A taping head has two flat metal side plates. This part lies against the outside of each, and the two together carry a cross bar ahead of the head, which keeps the carton's flaps down. The operator must still see the tape behind it.

Coordinates in mm: x along the carton's travel, y up from the head's underside.

- M5 screws into the head: (−52, 63), (−78, 34), (282, 15), (155, 41).
- M5 screw for a bracket that hangs the head from an arm above: (−89, 82).
- M5 screw for the bar's bracket: (−167, 31). The bar is 20 wide, centred at x = −167, with its top at y = 16.
- A screw head 7.6 across stands proud at (−19, 22).
- Room: above y = 0 and below y = 97.
- The bar may push up with 100 N on each plate.
- Indoors; knocks from cartons. 20 a year.

It has to be clear and survive knocks, which points to polycarbonate; acrylic would crack at the holes. The plate is routed from 5 mm sheet, with a light last pass to keep the edge clear. It is flat and symmetrical through its thickness, so one shape serves both sides.

The outline follows the screws from x = −180 to 292 and stays between y = 7 and 96. The arm to the bar is narrowest near x = −102, about 29 mm across. There 100 N × 65 mm = 6.5 N m gives roughly 9 MPa, far below the material's strength. Inner corners have generous radii.

Screw holes are 8.2 mm, to take steel sleeves of 8 mm, because polycarbonate creeps under a tight screw. A 9 mm hole clears the proud screw head.

The part in build123d (millimetres):

```python
"""Clear plate."""

from build123d import *

BIG, SMALL = 30, 20  # the two profile series
BRACKET = {BIG: (35, 28, 4, 3, 20, 6.6), SMALL: (28, 20, 3, 2, 15, 5.5)}
COLUMN_X, COLUMN_W = 56, 270
ARM_X = (COLUMN_W + SMALL) / 2
ARM_UP = 107
LIMITER = {4: (6, 4.3), 5: (8, 5.3)}  # outside and bore of the metal sleeves that take a screw's preload through plastic
CLEAR_T = 5
SIDE_STEP = ARM_UP - SMALL / 2
ENTRY = (-52, 63)
KNIFE = (-19, 22)
LOWER_IDLER = (-78, 34)
BRUSH_BAR = (282, 15)
CLEAR_SCREW = (155, 41)
HANG_Y = SIDE_STEP - BRACKET[SMALL][4]  # the screws of the brackets under the arms
FLAP_BAR = (-167, 6)
FLAP_TOP = FLAP_BAR[1] + SMALL / 2
CLEAR_OUTLINE = [(-70, 7, 8), (292, 7, 2), (292, 21, 3), (155, 50, 20), (-22, 31, 6), (-40, 72, 8), (-74, 72, 4), (-74, 96, 2), (-102, 96, 2), (-102, 64, 8),
                 (-156, 46, 10), (-180, 46, 2), (-180, FLAP_TOP, 2), (-148, FLAP_TOP, 10), (-94, 36, 10)]


def rounded(corners):
    """A polygon from (x, y, corner radius)."""
    with BuildSketch(mode=Mode.PRIVATE) as shape:
        Polygon(*[corner[:2] for corner in corners], align=None)
        for x, y, radius in corners:
            if radius:
                fillet(shape.vertices().sort_by_distance((x, y, 0))[0], radius)
    return shape.sketch


def holes(points, diameter):
    """Round holes, as a sketch to take away."""
    with BuildSketch(mode=Mode.PRIVATE) as shape:
        with Locations(*points):
            Circle(diameter / 2)
    return shape.sketch


LIMITER_HOLE = {thread: outside + 0.2 for thread, (outside, _) in LIMITER.items()}
LEFT_HANG = (COLUMN_X - ARM_X, HANG_Y)
FLAP_SCREW = (FLAP_BAR[0], FLAP_TOP + BRACKET[SMALL][4])
CLEAR_HOLES = [ENTRY, LOWER_IDLER, BRUSH_BAR, CLEAR_SCREW, LEFT_HANG, FLAP_SCREW]

with BuildPart() as plate:
    with BuildSketch():
        add(rounded(CLEAR_OUTLINE))
        add(holes(CLEAR_HOLES, LIMITER_HOLE[5]), mode=Mode.SUBTRACT)
        add(holes([KNIFE], 9), mode=Mode.SUBTRACT)
    extrude(amount=CLEAR_T)

result = plate.part
```
